A miniature servo needs a cover that closes its gear room, mounts it to the aircraft and stops its travel. Heights are from the tray face, x from the body's centre.
- Mounting: two 4 mm grommets, 27.6 mm apart; under 35 mm long, no wider than 12 mm.
- Output bush at x = 5.0: knurled 5.04 mm, flange 5.4 x 0.3, length 1.2, lower face at 7.3; side load 94 N.
- Gear pin at x = -0.52: 1.0 mm, top at 7.6. The 3.24 mm pinion on it ends at 6.2.
- Motor pinion at x = -5.59: 3.02 mm, top at 2.0.
- Wheels: up to 9.0 mm diameter on the pin, top at 3.7; on the output 9.3, top at 2.25, and 9.0, top at 6.05.
- Stop tab on the output's 4.8 mm collar: 2 mm wide, 3.8 radius, 0.8 root fillets, between 6.05 and 7.15. Stop it 90° either side of +x, at 0.24 N m.
- The arm's hub starts at 9.0.
- A 0.4 mm high deck enters from below; four 1.2 mm screws at x ±9.3, y ±4.3 reach 2.45.
- Label: 6.2 x 8.8 mm.
- 20,000 a year.

Mounting, bearing and stops all meet in this piece, so it is one injection moulding in glass-filled nylon, with 0.8 mm walls round the gears, thinning to 0.55 mm at the nose round the 3.24 mm pinion. Everything inside opens downward, so the mould needs no slides.

The roof slopes down at 12° toward the motor end, where the gears end lower. Over the output and pin it rises as a keyhole-shaped turret to 8.5 mm, which leaves 0.5 under the arm. That gives the bush room for its full 1.2 mm and the pin a blind socket with 0.8 mm above it.

Two posts hang beside the output. The tab meets them flat on flat over about 1.02 x 0.75 mm, so 76 N gives 99 MPa. That is high for nylon and wants testing.

The lugs are 1.9 mm thick with side rails 0.6 higher. Their holes open to the ends through 3.3 mm mouths, so grommets slide in. Screw pilots are 1.0 mm, for threads formed by the screws.

CAD program (build123d, mm):

```python
"""Upper case. Heights count from the underside of the servo's bottom cover, so the tray face is at z = 13.0."""

from collections import namedtuple
from math import cos, radians, sin, tan
from build123d import *

case_length, case_width, case_height = 21.5, 11.5, 21.5
corner_r = 0.5
small_r = 0.2
lower_seam, upper_seam = 2.6, 13.0
draft_angle = 0.5
taper_in = (upper_seam - lower_seam) * tan(radians(draft_angle))
upper_width = case_width - 2 * taper_in
wall = 0.8
lead_in = 0.2
slope_front, slope_angle, edge_r, crest_r = 17.3, 12, 0.35, 4.0
shoulder_top = 17.6
tier_top, tier_r, tier_nose_r = 20.5, 5.4, 2.4
turret_r, turret_nose_r, tier_edge_r, blend_r = 4.6, 1.3, 0.3, 0.15
lug_span, lug_thick, lug_corner_r = 31.0, 1.9, 0.4
lug_pitch, lug_hole_d, lug_mouth = 27.6, 4.0, 3.3
rail_width, rail_height, rail_root_r = 2.5, 0.6, 0.3
label_length, label_width, label_corner_r, label_thick = 6.2, 8.8, 1.0, 0.1
label_along, label_margin = 4.2, 0.15
ceiling, wheel_room_r = 19.7, 4.7
turret_ceiling, tab_room_r, pinion_room_r = 20.3, 4.0, 1.85
post_inner, post_length = 2.6, 2.0
screw_x, screw_y = 9.3, 4.3
screw_clear_d, screw_pilot_d, screw_pilot_depth, boss_r = 1.3, 1.0, 3.2, 1.5
screw_places = [(sx * screw_x, sy * screw_y) for sx in (-1, 1) for sy in (-1, 1)]
deck_top = 13.4
thrust_boss = 0.1
Gear = namedtuple("Gear", "teeth shift face thinning topping", defaults=[0])
module = 0.3
first_wheel = Gear(27, -0.6, 0.6, 0.12)
second_wheel = Gear(30, -0.55, 0.8, 0.13)
third_wheel = Gear(29, -0.55, 1.1, 0.09)
third_pinion, output_wheel = Gear(8, 0.5, 2.5, -0.02, 0.03), Gear(29, -0.5, 2.0, 0.07)
gear_gap, end_play = 0.35, 0.15  # the wheels stay 0.2 apart when either stack floats
mesh_bias = 0.03  # each pair of shafts stands closer by this, as the load parts the gears by the play in their bores
first_z = deck_top + thrust_boss
second_z = first_z + first_wheel.face + gear_gap
third_z = second_z + second_wheel.face + gear_gap
output_z = third_z + third_wheel.face + gear_gap
pin_d = 1.0
pin_length = 9.8
pin_bottom = 10.8
pinion_ceiling = third_z + third_wheel.face + third_pinion.face + end_play
output_x = 5.0
pin_x = output_x - module * (output_wheel.teeth + third_pinion.teeth) / 2 + mesh_bias
bush_d = 5.0
bush_flange_d = 5.4
bush_flange = 0.3
bush_length = case_height - turret_ceiling
tab_width = 2.0
post_x, post_bottom = output_x - tab_width / 2 - post_length / 2, output_z + output_wheel.face + gear_gap
ABOVE = (Align.CENTER, Align.CENTER, Align.MIN)


def level(z):
    return Plane.XY.offset(z)


def downward(x, y, z):
    """For a hole that is sunk into an underside."""
    return Plane((x, y, z), z_dir=(0, 0, -1))


def slope_plane(along=0.0, under=0.0):
    """On the sloped cover, so far up from the front wall."""
    rise = Vector(cos(radians(slope_angle)), 0, sin(radians(slope_angle)))
    start = Vector(-case_length / 2, 0, slope_front)
    return Plane(start + rise * along, x_dir=rise, z_dir=(-rise.Z, 0, rise.X)).offset(-under)


def top_edges(part):
    return part.faces().filter_by(Plane.XY).sort_by(Axis.Z)[-1].outer_wire().edges()


def tapered(outline, start, end, angle=draft_angle):
    """The outline, drawn from one height to another with its sides leaning in."""
    solids = []
    for region in outline.faces():
        with BuildPart() as prism:
            with BuildSketch(level(start)):
                add(region)
            extrude(amount=end - start)
            sides = prism.faces().filter_by(lambda face: abs(face.normal_at().Z) < 0.5)
            draft(sides, Plane((0, 0, start), z_dir=(0, 0, end - start)), angle)
        solids += prism.solids()
    return solids


def case_outline(length=case_length, width=case_width, r=corner_r):
    with BuildSketch() as outline:
        RectangleRounded(length, width, r)
    return outline.sketch


def round_ended_outline(inset=0.0):
    """The gear cover: square at the front, and round about the output at the rear."""
    front, half = inset - case_length / 2, upper_width / 2 - inset
    with BuildSketch() as outline:
        with BuildLine():
            Polyline((output_x, half), (front, half), (front, -half), (output_x, -half))
            ThreePointArc((output_x, -half), (output_x + half, 0), (output_x, half))
        make_face()
        fillet(outline.vertices().group_by(Axis.X)[0], corner_r)
    return outline.sketch


def keyhole_outline(r, nose_r):
    """Round about the output, with a nose over the gear pin."""
    with BuildSketch() as outline:
        with Locations((output_x, 0)):
            Circle(r)
        SlotCenterPoint(((pin_x + output_x) / 2, 0), (pin_x, 0), 2 * nose_r)
        fillet([v for v in outline.vertices() if pin_x + 0.01 < v.X < output_x], tier_edge_r)
    return outline.sketch


def corner_blocks(r, places=screw_places):
    """Corners that reach r inward from the screws, and outward past the walls."""
    side = 6
    with BuildSketch() as blocks:
        with Locations(*[(x + (side / 2 - r) * x / screw_x, y + (side / 2 - r) * y / screw_y) for x, y in places]):
            RectangleRounded(side, side, r)
    return blocks.sketch


def gear_room_outline(play=0.0):
    """The inside of the upper case at its seam, which the deck fills as a spigot."""
    with BuildSketch() as outline:
        add(round_ended_outline(wall + play))
        add(corner_blocks(boss_r + play, screw_places[:2]), mode=Mode.SUBTRACT)
    return outline.sketch


with BuildPart() as case:
    # Gear cover, sloping up to the turret
    add(tapered(round_ended_outline(), upper_seam, tier_top))
    split(bisect_by=slope_plane(), keep=Keep.BOTTOM)
    fillet(top_edges(case).sort_by(Axis.X)[0], crest_r)
    roof = case.faces().filter_by(lambda face: face.normal_at().Z > 0.5)
    fillet([edge for face in roof for edge in face.edges() if sum(edge in other.edges() for other in roof) == 1], edge_r)

    # Shoulders over the rear screws
    with BuildPart() as shoulders:
        add(tapered(case_outline(width=upper_width), upper_seam, shoulder_top))
        fillet(top_edges(shoulders), small_r)
        split(bisect_by=Plane.YZ.offset(pin_x))

    # Two tiers over the output gear, the gear pin and the bush
    for r, nose_r, top in ((tier_r, tier_nose_r, tier_top), (turret_r, turret_nose_r, case_height)):
        with BuildPart() as tier:
            with BuildSketch(level(shoulder_top)):
                add(keyhole_outline(r, nose_r))
            extrude(amount=top - shoulder_top)
            fillet(top_edges(tier), tier_edge_r)
    step = case.faces().filter_by(Plane.XY).filter_by_position(Axis.Z, tier_top - 0.01, tier_top + 0.01)
    fillet([edge for face in step for wire in face.inner_wires() for edge in wire.edges()], blend_r)

    # Lugs with side rails and open holes
    with BuildPart() as lugs:
        add(tapered(case_outline(lug_span, upper_width, lug_corner_r), upper_seam, upper_seam + lug_thick + rail_height))
        with BuildSketch(Plane.YZ):
            with Locations((0, upper_seam + lug_thick + rail_height)):
                RectangleRounded(upper_width - 2 * rail_width, 2 * rail_height, rail_root_r)
        extrude(amount=lug_span, both=True, mode=Mode.SUBTRACT)
        fillet(lugs.edges().group_by(Axis.Z)[-1], small_r)
        with BuildSketch(level(upper_seam)):
            with PolarLocations(lug_pitch / 2, 2):
                Circle(lug_hole_d / 2)
                Rectangle(lug_hole_d, lug_mouth, align=(Align.MIN, Align.CENTER))
        extrude(amount=lug_thick, mode=Mode.SUBTRACT)
        fillet(lugs.edges().filter_by(lambda edge: abs(abs(edge.center().Y) - lug_mouth / 2) < 0.01 and abs(edge.tangent_at().Z) > 0.9), blend_r)

    # Blends at the lugs' roots
    roots = case.edges().filter_by(Axis.Y).filter_by_position(Axis.Z, upper_seam + lug_thick - 0.01, upper_seam + lug_thick + 0.01)
    fillet(roots.sort_by(SortBy.LENGTH)[-2:], blend_r)

    # Recess for the label
    with BuildSketch(slope_plane(label_along, label_thick)):
        RectangleRounded(label_length + 2 * label_margin, label_width + 2 * label_margin, label_corner_r + label_margin)
    extrude(amount=2 * label_thick, dir=(0, 0, 1), mode=Mode.SUBTRACT)

    # Room for the gears, with two stop posts
    with BuildPart(mode=Mode.SUBTRACT):
        add(tapered(gear_room_outline(), upper_seam, ceiling))
        with BuildSketch(slope_plane(under=wall)):
            Rectangle(2 * (post_x + case_length / 2), case_width)
        extrude(amount=case_height, dir=(0, 0, 1), mode=Mode.SUBTRACT)
        with Locations((output_x, 0, upper_seam)):
            Cylinder(wheel_room_r, ceiling - upper_seam, align=ABOVE)
            Cylinder(tab_room_r, turret_ceiling - upper_seam, align=ABOVE)
        with BuildSketch(level(upper_seam)):
            SlotCenterPoint(((pin_x + output_x) / 2, 0), (pin_x, 0), 2 * pinion_room_r)
        extrude(amount=pinion_ceiling - upper_seam)
        with Locations(*[(post_x, side * (post_inner + 2), post_bottom) for side in (-1, 1)]):
            Box(post_length, 4, 2, align=ABOVE, mode=Mode.SUBTRACT)

    # Seats for the bush, the gear pin and the screws
    with Locations(downward(output_x, 0, turret_ceiling)):
        CounterBoreHole(bush_d / 2, bush_flange_d / 2 + lead_in / 2, bush_flange, bush_length)
    with Locations(downward(pin_x, 0, pinion_ceiling)):
        CounterSinkHole(pin_d / 2, pin_d / 2 + lead_in / 2, pin_bottom + pin_length + lead_in / 2 - pinion_ceiling, 60)
    with Locations(*[downward(x, y, upper_seam) for x, y in screw_places]):
        CounterSinkHole(screw_pilot_d / 2, screw_clear_d / 2, screw_pilot_depth, 60)

result = case.part
```
